Behind the control lid of a battery lifting cart, the body steps down to a plastic rear hood. This part closes the step and carries the edges of both covers. One per cart, 100 a year.

Datum: the lid's rear edge at its seat, x rearward, z up. The body's side plates are 814 mm apart inside and end at x = 70. Their top edges slope from the lid's rear edge down to x = 54, z = -51, then run level. The lid takes M5 screws at x = -22, y = ±300. The hood starts at x = 71. Its underside is at z = -54 there and falls 2° rearward; its long edges are rounded inside, from about 380 mm off centre. It takes M5 screws at x = 120, y = ±120 and ±350, and at x = 245, y = ±360.

A 50 mm steering column turns at x = 260, in a 60 mm slot open to the hood's front. Keep rain out of that slot ahead of the column. People will lean here.

One bent sheet can be the lid's ledge, the sloping step and the hood's seat, so there is no seam for water between them. I use 5 mm S235, laser-cut, with two bends of roughly 45° and 5 mm inside radius. It is welded between the side plates. Five millimetres also gives the M5 screws six turns of thread, so no nuts are needed under the covers.

The front ledge runs 45 mm under the lid. Behind the step the sheet follows the hood's 2° fall. Past the side plates it narrows to 376 mm either side of centre, which keeps it inside the hood's rounded edges. Two arms reach back to the rear pair of screws.

In the middle, a tongue 110 mm wide lies under the 60 mm slot and covers it with 25 mm to spare on each side. It ends 6 mm short of the column, which turns freely. The tongue stops rain from falling straight in, but doesn't keep all water out of the body: with the 2° fall, what lands on it runs back and drips off that end, beside the column. The steering bearing below must therefore keep its sealed cap, which sheds these drips.

The part in build123d (millimetres):

```python
"""Console back. Closes the step behind the lid, and runs on under the rear hood, where its tongue covers the column's slot."""

import math
from build123d import *

BODY_HALF = 415
BODY_TOP = 930
SIDE_T, SIDE_END, LID_END, CONSOLE_FOOT = 8, 1240, 1170, 1224
BODY_IN = BODY_HALF - SIDE_T
CONSOLE_T = 5
LID_SCREWS = [(x, y) for x in (868, 1148) for y in (-300, 300)]
REAR_HOOD_WALL = 3.1
REAR_HOOD_TOP = 879
REAR_HOOD_FALL = 2
REAR_HOOD_SCREWS = [(1290, y) for y in (-350, -120, 120, 350)] + [(1415, y) for y in (-360, 360)]
STEER_X = 1430
COLUMN_D = 50
CUT = Mode.SUBTRACT


def sin(degrees):
    return math.sin(math.radians(degrees))


def cos(degrees):
    return math.cos(math.radians(degrees))


def tan(degrees):
    return math.tan(math.radians(degrees))


def outline(corners):
    """A closed outline through (x, y) corners; a third number is the radius of that corner."""
    runs = []
    for a, b, c in zip(corners[-1:] + corners[:-1], corners, corners[1:] + corners[:1]):
        point, radius = Vector(*b[:2]), b[2] if len(b) > 2 else 0
        back, on = (Vector(*a[:2]) - point).normalized(), (Vector(*c[:2]) - point).normalized()
        half = back.get_angle(on) / 2
        runs.append([point + back * (radius / tan(half)), point + (back + on).normalized() * (radius / sin(half) - radius), point + on * (radius / tan(half))] if radius else [point])
    with BuildSketch() as sketch:
        with BuildLine():
            for run, following in zip(runs, runs[1:] + runs[:1]):
                if len(run) == 3:
                    ThreePointArc(*run)
                if (run[-1] - following[0]).length > 1e-6:
                    Line(run[-1], following[0])
        make_face()
    return sketch.sketch


def folded(line, thickness, radius):
    """The section of bent sheet: one face follows the line, the metal lies on its left, and each bend has that inside radius."""
    ways = [Vector(b[0] - a[0], b[1] - a[1]).normalized() for a, b in zip(line, line[1:])]
    face, back = [], []
    for point, u, v in zip(line, ways[:1] + ways, ways + ways[-1:]):
        left, turn = Vector(-u.Y - v.Y, u.X + v.X) * (thickness / (1 + u.dot(v))), u.cross(v).Z
        face.append((*point, 0 if abs(turn) < 1e-9 else radius + thickness * (turn > 0)))
        back.append((point[0] + left.X, point[1] + left.Y, 0 if abs(turn) < 1e-9 else radius + thickness * (turn < 0)))
    return outline(face + back[::-1])


def holes(places, diameter):
    """A sketch of circles at these places, for the caller to cut as holes."""
    with BuildSketch() as sketch:
        with Locations(*places):
            Circle(diameter / 2)
    return sketch.sketch


def hood_top(x):
    """Height of the rear hood's top."""
    return REAR_HOOD_TOP - (x - SIDE_END) * tan(REAR_HOOD_FALL)


ledge, tip = hood_top(CONSOLE_FOOT) - REAR_HOOD_WALL - BODY_TOP, REAR_HOOD_SCREWS[-1][0] + 14
tongue = STEER_X - COLUMN_D / 2 - 6 - SIDE_END
with BuildPart() as back:
    with BuildSketch(Plane.XZ):
        add(folded([(tip - LID_END, hood_top(tip) - REAR_HOOD_WALL - BODY_TOP), (CONSOLE_FOOT - LID_END, ledge), (0, 0), (-45, 0)], CONSOLE_T, CONSOLE_T))
    extrude(amount=BODY_IN, both=True)
    with BuildSketch(Plane((SIDE_END - LID_END, 0, REAR_HOOD_TOP - BODY_TOP), x_dir=(cos(REAR_HOOD_FALL), 0, -sin(REAR_HOOD_FALL)), z_dir=(sin(REAR_HOOD_FALL), 0, cos(REAR_HOOD_FALL)))):
        far = [(tongue, 55), (75, 55, 10), (75, 335, 10), (200, 335), (200, 376), (-1, 376), (-1, 420), (220, 420)]
        add(outline(far + [(x, -y, *r) for x, y, *r in far[::-1]]))
        add(holes([(x - SIDE_END, y) for x, y in REAR_HOOD_SCREWS], 5))
    extrude(amount=-10, mode=CUT)
    with BuildSketch():
        add(holes([(x - LID_END, y) for x, y in LID_SCREWS[2:]], 5))
    extrude(amount=-CONSOLE_T, mode=CUT)

result = back.part
```
